A module in a server is pulled out by a folding handle in front of its fan; this is the handle's metal core. The datum is its pivot axis.

- Two lugs of 1 mm sheet, outer faces 33 mm apart along the axis
- On each side a shoulder rivet leaves 0.7 mm between lug and handle for a wave washer; its tenon is 2.2 mm and is staked over the handle
- The mains inlet begins 3.3 mm outside one lug's outer face
- Fan screw heads end 1.3 mm behind the axis
- A soft grip, 1 mm thick all round, is moulded on later from 9.5 mm ahead of the axis
- Two fingers need 30 mm of width and 15 mm of depth inside the grip
- Pull: 100 N, spread by the fingers
- The handle folds 80 degrees to either side
- 40,000 a year

A flat U of stainless 304 strip suits the job: stamped, bent twice and tumbled, with no plating to wear at the pivots.

The arms run outside the lugs. Their inner faces are 33 + 2 x 0.7 = 34.4 mm apart, which leaves 32.4 mm inside the grip. The bar's middle lies 17.5 mm ahead of the axis, so the fingers have 15.7 mm from the axis and 17 mm from the screw heads.

Strip of 1.5 x 6.5 mm fits beside the inlet, grip included, with 0.1 mm to spare. Spread over the 32.4 mm inside the grip, on a span of 35.9 mm, 100 N gives 493 N mm and 202 MPa, just under the steel's yield of about 210 MPa. Pulled by a hook at its middle, the bar would bend; I accept that for a finger handle.

The arms end in round eyes as wide as the strip, so they fold without a corner sweeping out. Their 2.3 mm holes fit the tenons.

The model, in CadQuery:

```python
"""Handle. It swings about its y axis."""

import cadquery as cq

SHEET = 1.0
FAN = 40
FAN_Y = SHEET + 0.8 + FAN / 2
FAN_OPENING = 35
TENON_D = 2.2
HANDLE_T = 1.5
WASHER_GAP = 0.7
LUG_Y = [FAN_Y + s * (FAN_OPENING / 2 - 1.5 * SHEET) for s in (-1, 1)]
HANDLE_ARMS = [y + s * (SHEET / 2 + WASHER_GAP + HANDLE_T / 2) for y, s in zip(LUG_Y, (-1, 1))]
HANDLE_W = 6.5
HANDLE_REACH = 17.5
BEND_R = 3.5  # along the middle line of the strip

low, high = HANDLE_ARMS
t = HANDLE_T / 2
outer, inner = BEND_R + t, BEND_R - t

handle = (
    cq.Workplane("XY")
    .moveTo(0, low - t)
    .lineTo(HANDLE_REACH - BEND_R, low - t)
    .tangentArcPoint((outer, outer))
    .lineTo(HANDLE_REACH + t, high - BEND_R)
    .tangentArcPoint((-outer, outer))
    .lineTo(0, high + t)
    .lineTo(0, high - t)
    .lineTo(HANDLE_REACH - BEND_R, high - t)
    .tangentArcPoint((inner, -inner))
    .lineTo(HANDLE_REACH - t, low + BEND_R)
    .tangentArcPoint((-inner, -inner))
    .lineTo(0, low + t)
    .close()
    .extrude(HANDLE_W / 2, both=True)
)

for y in HANDLE_ARMS:
    arm = cq.Workplane("XZ", origin=(0, y, 0))
    handle = handle.union(arm.circle(HANDLE_W / 2).extrude(t, both=True))
    handle = handle.cut(arm.circle(TENON_D / 2 + 0.05).extrude(HANDLE_T, both=True))

result = handle
```
